A magnet coil fed from 400 V mains sits tightly in an earthed steel yoke. Its outside needs insulation. Heights are from the yoke's foot.

- Coil: 57 mm diameter, wound from 16 to 89 mm. The bobbin's flanges, also 57 mm across and up to 2 mm thick, lie just outside these ends.
- Yoke: legs 60 mm apart with the coil midway, floor at 6 mm, top plate at 96 mm. The bends between legs and floor have an inside radius of 6 mm.
- A second magnet's coil stands 60 mm away, axis to axis.
- Voltage: 6 kV impulse from winding to yoke, which would take 5.5 mm of bare air.
- The winding is impregnated with varnish after this part is on.
- Cabinet air from -25 to 70 °C; the coil warms further in each pulse and shakes as the plunger moves.
- Each switch has two such coils: 6,000 pieces a year.

Only (60 - 57) / 2 = 1.5 mm of air separates the bare winding from each leg, against the 5.5 mm that 6 kV needs. Solid insulation has to do the work.

I wind glass cloth on to a thickness of 0.5 mm. That leaves 1 mm to the legs and 2 mm to the next coil's wrap. The impulse puts 6 / 0.5 = 12 kV/mm across it, which is to be tested.

A spark could still creep round the ends, so the wrap passes the winding by 6.5 mm at each end. This makes it 86 mm long. It stops 3.5 mm above the yoke's floor and 0.5 mm below the top plate. The yoke's bends come closest: the lower rim lies 5 mm outward and 2.5 mm down from their centre, which leaves 6 - √(5² + 2.5²) = 0.4 mm. The way from the winding round either end to the steel is still 7 mm or more, against 5.5 mm.

The flanges carry the cloth at the winding's diameter, and about 4.5 mm stands free beyond them. Varnish stiffens that rim. Because cloth and winding are impregnated together, the varnish also fills the air between them and bonds the wrap against shaking. No mould is needed.

CAD program (FreeCAD, mm):

```python
"""Coil wrap. z = 0 at its lower end, 9.5 mm above the yoke's foot."""

import FreeCAD as App
import Part
from FreeCAD import Vector

COIL_DIA = (36, 57)
COIL_Z = (16, 89)
WRAP_T, WRAP_LAP = 0.5, 6.5  # the wrap passes each end of the winding, for creepage to the yoke

outer = COIL_DIA[1] + 2 * WRAP_T
bore = COIL_DIA[1]
length = COIL_Z[1] - COIL_Z[0] + 2 * WRAP_LAP

result = Part.makeCylinder(outer / 2, length).cut(Part.makeCylinder(bore / 2, length))
Part.show(result)
```
